Along a robot arm, a conduit of 26 mm diameter is held at three places. At each one a block must stand between the arm and the conduit's holder.

- Two places are on a tube of 99 mm diameter, the third on a limb of about 58 mm. The same block must sit firmly on both.
- A rubber pad, 1.5 mm thick, lies between block and arm.
- A hook-and-loop band, 15 mm wide and 2.5 mm thick, runs round the arm and over the block, and is all that holds it. The arm may not be drilled.
- On top of the block and over the band lies a flat round plate of 42 mm diameter, with two M3 countersunk screws 25 mm apart along the arm.
- Load: the conduit's weight and its tug as the arm moves.
- Splashes; 1,800 a year.

A hollow cut to the tube's radius would rock on the thinner limb, and one cut to the limb's would stand on the tube on its two edges, which dig into the pad. A vee touches any round along two lines, so one block serves all three places. I slope its sides by 15°. On the 99 mm tube the lines then lie about 13 mm from the middle, just inside the block's 28 mm width, and on the thinner limb about 8 mm.

The vee is the same all along, so the block is sawn from a 6061 extrusion in 34 mm lengths, and only the top needs milling. A groove 16 mm wide and 3 mm deep takes the band below the top face. The plate then sits on metal and not on webbing, and the band cannot slip off lengthwise.

The lands on both sides of the groove are 9 mm wide and carry the M3 threads, 7 mm deep. The block is 13 mm high over the vee's root, so these blind holes do not break through.

CAD program (CadQuery, mm):

```python
"""Saddle."""

import math
import cadquery as cq

PITCH = {2: 0.4, 2.5: 0.45, 3: 0.5, 4: 0.7, 5: 0.8, 6: 1, 8: 1.25}
BAND_W, BAND_T = 15, 2.5
SADDLE = (34, 28, 13, 15)  # along the arm, across, height over the vee's root, the vee's slope
SADDLE_SCREWS = 25


def tapped(thread, depth):
    """A blind tapped hole below z = 0, with the tap drill's run-on and point."""
    core, end = (thread - PITCH[thread]) / 2, depth + 2 * PITCH[thread]
    return (
        cq.Workplane("XZ")
        .polyline([(0, 0), (thread / 2, 0), (thread / 2, -depth), (core, -depth), (core, -end), (0, -end - 0.6 * core)])
        .close()
        .revolve(360, (0, 0, 0), (0, 1, 0))
    )


def vee(drop):
    """The saddle's vee across the arm, as (y, z), so far below its root."""
    edge = SADDLE[1] / 2 * math.tan(math.radians(SADDLE[3]))
    return [(-SADDLE[1] / 2, -edge - drop), (0, -drop), (SADDLE[1] / 2, -edge - drop)]


length, width, height, _ = SADDLE
part = (
    cq.Workplane("YZ")
    .polyline([*vee(0), (width / 2, height), (-width / 2, height)])
    .close()
    .extrude(length / 2, both=True)
)

# the band lies in here
part = part.cut(
    cq.Workplane("XY", origin=(0, 0, height))
    .box(BAND_W + 1, width, BAND_T + 0.5, centered=(True, True, False))
    .translate((0, 0, -(BAND_T + 0.5)))
)

screw_hole = tapped(3, 7)
for x in (SADDLE_SCREWS / 2, -SADDLE_SCREWS / 2):
    part = part.cut(screw_hole.translate((x, 0, height)))

result = part
```
